We need 2,000 a year of the front end of a small stepper motor that pushes and pulls 135 N through its own bearings. From the mounting face on the motor's axis, the outside must match NEMA 14: 35 mm square, a 22 mm pilot standing 2 mm forward, and four M3 threads on a 26 mm square, which tie screws also enter from behind by 3.5 mm. The stator's end lies 8 mm behind the face; its bore is 20 mm, its rotor starts 1.25 mm inside it, and its windings stand up to 4.6 mm out of it, between octagons 11.3 and 15.2 mm from the axis to their flats. A 16 mm ball bearing sits 2.75 to 7.75 mm behind the face, and a ring with an M17 x 0.5 thread, screwed in from the front, loads it through a spring washer.

Most of this part is a pocket round a bearing boss, so it is die cast in A380; seats, pilot, faces and threads are then turned, drilled and tapped. The outside has 1 degree of draft and the pocket 3 degrees.

The pocket is 5 mm deep for windings 4.6 mm high, which leaves a 3 mm floor behind the mounting face. Its flats lie 15.7 mm from the axis, outside the windings, and the 20.8 mm boss stays inside them.

A spigot of 19.98 mm centres the cap in the stator's bore. It is 0.8 mm long, so it stays 0.45 mm off the rotor. The 16 mm bearing seat runs through to the ring's thread with no shoulder, so the ring alone sets the bearing's load. The four M3 holes are tapped through and serve tie screws from behind and mounting screws from the front.

The model, in CadQuery:

```python
"""Front cap. Origin at the mounting face; z points to the stack."""

import math
import cadquery as cq

EDGE = 0.3  # chamfer on milled edges and at the mouths of seats
FRAME, HOLE_SQUARE, PILOT_D, PILOT_H = 35, 26, 22, 2
FRONT_L = 8
STACK_L = 17
CAP_CORNER = 2.3
CAP_CORNER_R = 1
CAP_DRAFT = 1
POCKET_FLAT, POCKET_DEPTH, POCKET_DRAFT, POCKET_R, BOSS_D = 15.7, 5, 3, 0.8, 20.8
SPIGOT_H, SPIGOT_PLAY, PILOT_PLAY = 0.8, 0.02, 0.03
RING_D = 17
RING_PITCH = 0.5
RING_NOSE = 1.1
WASHER_STRIP = 0.2
END_PLAY = 0.02
WASHER_T = WASHER_STRIP + END_PLAY
TIE_SPOTS = [(x * HOLE_SQUARE / 2, y * HOLE_SQUARE / 2) for x, y in ((1, 1), (-1, 1), (-1, -1), (1, -1))]
STATOR_BORE = 20
POLES = 8
CUP_L = 6.5
MAGNET_T = 1.5
STACK_Y = -FRONT_L - STACK_L / 2  # middle of stator and rotor
ROTOR_HALF = CUP_L + MAGNET_T / 2
MOTOR_BEARING = (8, 16, 5, 10.6)  # 688
JOURNAL_D, SEAT_D, BEARING_W = MOTOR_BEARING[:3]
SHOULDER_L = 1.5
COLLAR_Y = STACK_Y + ROTOR_HALF
FRONT_BEARING_Y = COLLAR_Y + SHOULDER_L
WASHER_Y = FRONT_BEARING_Y + BEARING_W
RING_THREAD_DEPTH, RING_BORE_DEPTH = RING_PITCH - WASHER_Y - WASHER_T - RING_NOSE, 0.2 - WASHER_Y  # below the motor's face


def slope(degrees):
    return math.tan(math.radians(degrees))


def across_corners(flat):
    """Diameter over the corners of an octagon with its flats this far from the axis."""
    return 2 * flat / math.cos(math.pi / POLES)


def cap_section(below):
    """A cap's outline, this far from its face on the stack."""
    side = FRAME - 2 * below * slope(CAP_DRAFT)
    return (
        cq.Sketch()
        .rect(side, side)
        .vertices()
        .chamfer(CAP_CORNER - 0.6 * below * slope(CAP_DRAFT))
        .reset()
        .vertices()
        .fillet(CAP_CORNER_R - below * slope(CAP_DRAFT))
        .reset()
    )


def cap_pocket(length):
    """The cored room for the coils' ends, round the bearing boss, in a cap of this length."""
    floor, narrowing = length - POCKET_DEPTH, POCKET_DEPTH * slope(POCKET_DRAFT)
    boss = cq.Solid.makeCone(BOSS_D / 2 + narrowing, BOSS_D / 2, POCKET_DEPTH, cq.Vector(0, 0, floor))
    return (
        cq.Workplane("XY", origin=(0, 0, floor))
        .polygon(POLES, across_corners(POCKET_FLAT - narrowing))
        .workplane(offset=POCKET_DEPTH)
        .polygon(POLES, across_corners(POCKET_FLAT))
        .loft()
        .rotate((0, 0, 0), (0, 0, 1), 180 / POLES)  # flats square to the poles
        .cut(cq.Workplane(obj=boss))
        .faces("<Z")
        .edges()
        .fillet(POCKET_R)
    )


def cap_body(length):
    """A cap's drafted outside, from its outer face at z = 0 to the stack."""
    outer, inner = cap_section(length), cap_section(0)
    return cq.Workplane("XY").placeSketch(outer, inner.moved(cq.Location(cq.Vector(0, 0, length)))).loft()


def spigot(length):
    """Centres a cap in the stator's bore."""
    return (
        cq.Workplane("XY", origin=(0, 0, length))
        .circle((STATOR_BORE - SPIGOT_PLAY) / 2)
        .extrude(SPIGOT_H)
        .faces(">Z")
        .edges()
        .chamfer(EDGE)
    )


body, pocket, centring = cap_body(FRONT_L), cap_pocket(FRONT_L), spigot(FRONT_L)
pilot = (
    cq.Workplane("XY", origin=(0, 0, -PILOT_H))
    .circle((PILOT_D - PILOT_PLAY) / 2)
    .extrude(PILOT_H)
    .faces("<Z")
    .edges()
    .chamfer(EDGE)
)
# M17 x 0.5 for the preload ring
ring_face = cq.Workplane("XY", origin=(0, 0, -PILOT_H))
ring_bore = ring_face.circle((RING_D - RING_PITCH) / 2).extrude(PILOT_H + RING_BORE_DEPTH)
ring_thread = cq.Workplane("XY", origin=(0, 0, -PILOT_H)).circle(RING_D / 2).extrude(PILOT_H + RING_THREAD_DEPTH)

result = (
    body.cut(pocket)
    .union(centring)
    .union(pilot)
    .copyWorkplane(cq.Workplane("XY", origin=(0, 0, FRONT_L + SPIGOT_H)))
    .cskHole(SEAT_D, SEAT_D + 2 * EDGE, 90)  # seat of the 688 bearing, H7
    .cut(ring_bore)
    .cut(ring_thread)
    .copyWorkplane(cq.Workplane("XY", origin=(0, 0, FRONT_L)))
    .pushPoints(TIE_SPOTS)
    .hole(3)  # M3 through: tie screws from behind, mounting screws from the front
)
```
